- Holds five crimped contacts in a six-way plug and guides them onto a header's pins. Way 5 stays empty.
- Datum: the middle of the pin row. Pins are at 1.25 mm pitch, 0.3 mm wide and 0.6 mm high, and reach 2.3 mm in from the nose.
- Header shroud: mouth 8.5 to 8.7 mm wide. It takes a body from 2.05 mm below the datum to 1.1 mm above, and 3.6 mm deep. Two keyways below, 2.5 mm either side of the middle, take ribs 0.7 x 0.4 mm.
- Contact: 3.7 mm long and 0.95 mm wide, with its floor 1.35 mm below the datum. Its first 1.0 mm is 1.99 mm high; the next 0.45 mm is 1.60 mm high.
- Contacts enter from the rear with their wires on and must stay in under 1.7 N each.
- The plug holds in the header by friction and is pulled out by hand.
- UL 94 V-0, up to 55 °C. 100,000 a year.

Each contact needs a catch that bends once and then holds, so I mould the housing in flame-retardant PA6 with a lance over every room. The lance is 2 mm long, 0.7 mm wide and 0.4 mm thick at its root. The contact lifts it by 0.29 mm. In damp nylon (E = 1.2 GPa) 3EIδ/L³ gives 0.5 N for an even 0.4 mm, but the lance thickens to 0.75 mm at its tip, so the full lift takes about 1 N at the barb's near edge, 1.85 mm from the root. Before that it takes more, as the contact first meets the lance nearer its root, where it is stiffer. The lance then drops behind the tall front part. I estimate that it holds 3 N; that needs a test.

Rooms 1.0 mm wide leave 0.25 mm ribs between them. Beside the lances these ribs are only 1 mm high, so that they fill. Windows above free the lance tips from the mould, and slides form the rooms and pin mouths.

Two ribs below enter the keyways. Side bumps bring the nose to 8.9 mm for friction. A 9.2 mm flange stops on the shroud, gives a finger edge and stiffens the lance roots.

The part in CadQuery (millimetres):

```python
"""Plug housing. Rear face at y = 0, nose toward -y, lances on top.

z = 0 is the body's underside; the brief's datum, the middle of the pin row, is at z = 2.05.
"""

import cadquery as cq

WAYS, PITCH = 6, 1.25
WAY_X = [(k - (WAYS - 1) / 2) * PITCH for k in range(WAYS)]
PLUG_W, PLUG_L, FLANGE_W, FLANGE_L = 8.4, 4.2, 9.2, 0.6
PLUG_H, FLANGE_UP = 3.15, 0.25  # the flange stands proud on top, to feed the lances and stiffen their roots
BUMP_H, BUMP_AT, BUMP_IN, BUMP_OUT = 0.25, 3.5, 0.7, 0.4  # the friction lock on each side, with its two flanks
KEY_W, KEY_H, KEY_X = 0.7, 0.4, 2.5
ROOM_W, ROOM_H, ROOM_L, ROOM_R, FLOOR = 1, 2.05, 3.8, 0.35, 0.7
LANCE_W, LANCE_ROOT, LANCE_TIP, LANCE_FREE = 0.7, FLANGE_L, 2.6, 0.4
SLIT_END, RECESS_W = LANCE_TIP + LANCE_FREE, 7.8
BARB_H, BARB_LAND = 0.35, 0.15
CATCH_Z = FLOOR + ROOM_H - BARB_H
RIB_H, RIB_RAMP = 1, 0.6  # the thin ribs between the rooms are kept low beside the lances, so that they fill
PIN_W, PIN_H, PIN_Z, PIN_LEAD = 0.4, 0.7, 1.35, 0.2  # the mouths; their middle above the rooms' floor


def contact_rooms():
    return (
        cq.Workplane("XZ")
        .pushPoints([(x, FLOOR + ROOM_H / 2) for x in WAY_X])
        .rect(ROOM_W, ROOM_H)
        .extrude(ROOM_L)
        .edges("|Y")
        .edges("<Z")
        .fillet(ROOM_R)
    )


def lance_outline(tip):
    """A lance from the side: a wedge that lifts 0.3 under about 1 N at its barb to let the contact in, and takes a pull on the wire as a strut."""
    return (
        cq.Workplane("YZ")
        .polyline([(-LANCE_ROOT, FLOOR + ROOM_H), (-LANCE_ROOT, PLUG_H), (-tip, PLUG_H), (-tip, CATCH_Z),
                   (BARB_LAND - LANCE_TIP, CATCH_Z)])
        .close()
    )


def rib_notch():
    return (
        cq.Workplane("YZ")
        .polyline([(-LANCE_ROOT, FLOOR + ROOM_H), (-SLIT_END, FLOOR + ROOM_H), (-SLIT_END, FLOOR + RIB_H),
                   (-LANCE_ROOT - RIB_RAMP, FLOOR + RIB_H)])
        .close()
        .extrude((PITCH - LANCE_W) / 2, both=True)
    )


housing = cq.Workplane("XY", origin=(0, -PLUG_L, 0)).box(PLUG_W, PLUG_L, PLUG_H, centered=(True, False, False))
flange = cq.Workplane("XY", origin=(0, -FLANGE_L, -KEY_H)).box(
    FLANGE_W, FLANGE_L, KEY_H + PLUG_H + FLANGE_UP, centered=(True, False, False)
)
keys = (
    cq.Workplane("XY")
    .pushPoints([(-KEY_X, -PLUG_L / 2), (KEY_X, -PLUG_L / 2)])
    .rect(KEY_W, PLUG_L)
    .extrude(-KEY_H)
)
bump = (
    cq.Workplane("XY", origin=(PLUG_W / 2, -BUMP_AT, 0))
    .polyline([(0, -BUMP_IN), (BUMP_H, 0), (0, BUMP_OUT)])
    .close()
    .extrude(PLUG_H / 2)
)
housing = housing.union(flange).union(keys).union(bump).union(bump.mirror("YZ"))

housing = housing.cut(contact_rooms())
# the recess that the lances lie in
housing = housing.cut(lance_outline(SLIT_END).extrude(RECESS_W / 2, both=True))
notch = rib_notch()
for x in WAY_X[:-1]:
    housing = housing.cut(notch.translate((x + PITCH / 2, 0, 0)))

windows = (  # windows, as wide as the rooms
    cq.Workplane("XY", origin=(0, 0, CATCH_Z))
    .pushPoints([(x, -(LANCE_TIP + ROOM_L) / 2) for x in WAY_X])
    .rect(ROOM_W, ROOM_L - LANCE_TIP)
    .extrude(PLUG_H)
)
housing = housing.cut(windows)

lance = lance_outline(LANCE_TIP).extrude(LANCE_W / 2, both=True)
for x in WAY_X:
    housing = housing.union(lance.translate((x, 0, 0)))

mouths = (  # mouths for the header's pins
    cq.Workplane("XZ", origin=(0, -PLUG_L, 0))
    .pushPoints([(x, FLOOR + PIN_Z) for x in WAY_X])
    .rect(PIN_W, PIN_H)
    .extrude(ROOM_L - PLUG_L)
)
housing = housing.cut(mouths)
around_mouths = cq.selectors.BoxSelector(
    (WAY_X[0] - PIN_W, -PLUG_L - 0.1, FLOOR + PIN_Z - PIN_H),
    (WAY_X[-1] + PIN_W, -PLUG_L + 0.1, FLOOR + PIN_Z + PIN_H),
)
housing = housing.faces("<Y").edges(around_mouths).chamfer(PIN_LEAD)

result = housing
```
